Behind a wheelchair's backrest, a helper's push handle on each side needs a short upright piece to carry it. Take the lower of two M6 cap screws as datum: the second is 42 mm above it, both run forward into the back frame through round spacers of 16 mm, and their heads are 10 mm across. The handle is a 22 mm steel tube, welded on square to the rear, 31 mm below the datum. Its grip ends 77 mm behind the piece, where a helper on a ramp may load it with 170 N in any direction. Sweat, rain and disinfectant reach it, and 800 are made a year.

A piece of 25 mm square tube, 102 mm long and with 1.5 mm walls, is wider than the handle's own 22 mm and needs only sawing and drilling. Between its rounded corners the rear face is flat over 19 mm only, so the handle's sides stand 0.4 mm clear of it, which the weld fills. S235 welds readily to the handle, and both are powder coated together.

Clamping right through a thin tube would crush it. Each screw therefore has an 11 mm hole in the rear wall, which lets the 10 mm head pass inside, and a 6.6 mm hole in the front wall, which alone is clamped against the spacer.

The worst load, 170 N up or down at the grip's end, bends the post with 170 × 89.5 = 15.2 N m. At the lower screw, with both holes taken out, the section modulus is about 640 mm³, so the stress is about 24 MPa.

The tube ends 14 mm below the handle's centre and 15 mm above the upper screw, which leaves room for a weld all round and for an end plug.

The part in build123d (millimetres):

```python
"""Handle post, drawn lying along X: +x is up and +z is forward on the chair. The lower screw, the datum, is at x = 490."""

from build123d import *

TUBE = 25
WALL = 2
LIGHT_WALL = 1.5
TUBE_CORNER = 3
CLEAR = {4: 4.5, 5: 5.5, 6: 6.6, 8: 9, 10: 11}           # clearance holes
ACCESS = {5: 10, 6: 11}                                    # lets a screw's head into a tube, so that it clamps one wall only
HANDLE_SCREW_ZS = (490, 532)
HANDLE_POST = (445, 547)


def box_section(wide, high, wall):
    with BuildSketch() as sketch:
        RectangleRounded(wide, high, TUBE_CORNER)
        RectangleRounded(wide - 2 * wall, high - 2 * wall, TUBE_CORNER - wall, mode=Mode.SUBTRACT)
    return sketch.sketch


def tube(x0, x1, wide=TUBE, high=TUBE, wall=WALL, across=(), upright=(), under=()):
    """Square tube along X. Holes: across (x, z, d) and upright (x, d) through both walls, under (x, d) through the lower one."""
    with BuildPart() as part:
        extrude(Plane.YZ.offset(x0) * box_section(wide, high, wall), x1 - x0)
        for x, z, d in across:
            with Locations(Plane.XZ.shift_origin((x, 0, 0)).location * Pos(0, z)):
                Cylinder(d / 2, wide, mode=Mode.SUBTRACT)
        for x, d in upright:
            with Locations((x, 0, 0)):
                Cylinder(d / 2, high, mode=Mode.SUBTRACT)
        for x, d in under:
            with Locations((x, 0, -high / 2)):
                Cylinder(d / 2, high, mode=Mode.SUBTRACT)
    return part.part


result = tube(*HANDLE_POST, wall=LIGHT_WALL, upright=[(z, CLEAR[6]) for z in HANDLE_SCREW_ZS], under=[(z, ACCESS[6]) for z in HANDLE_SCREW_ZS])
```
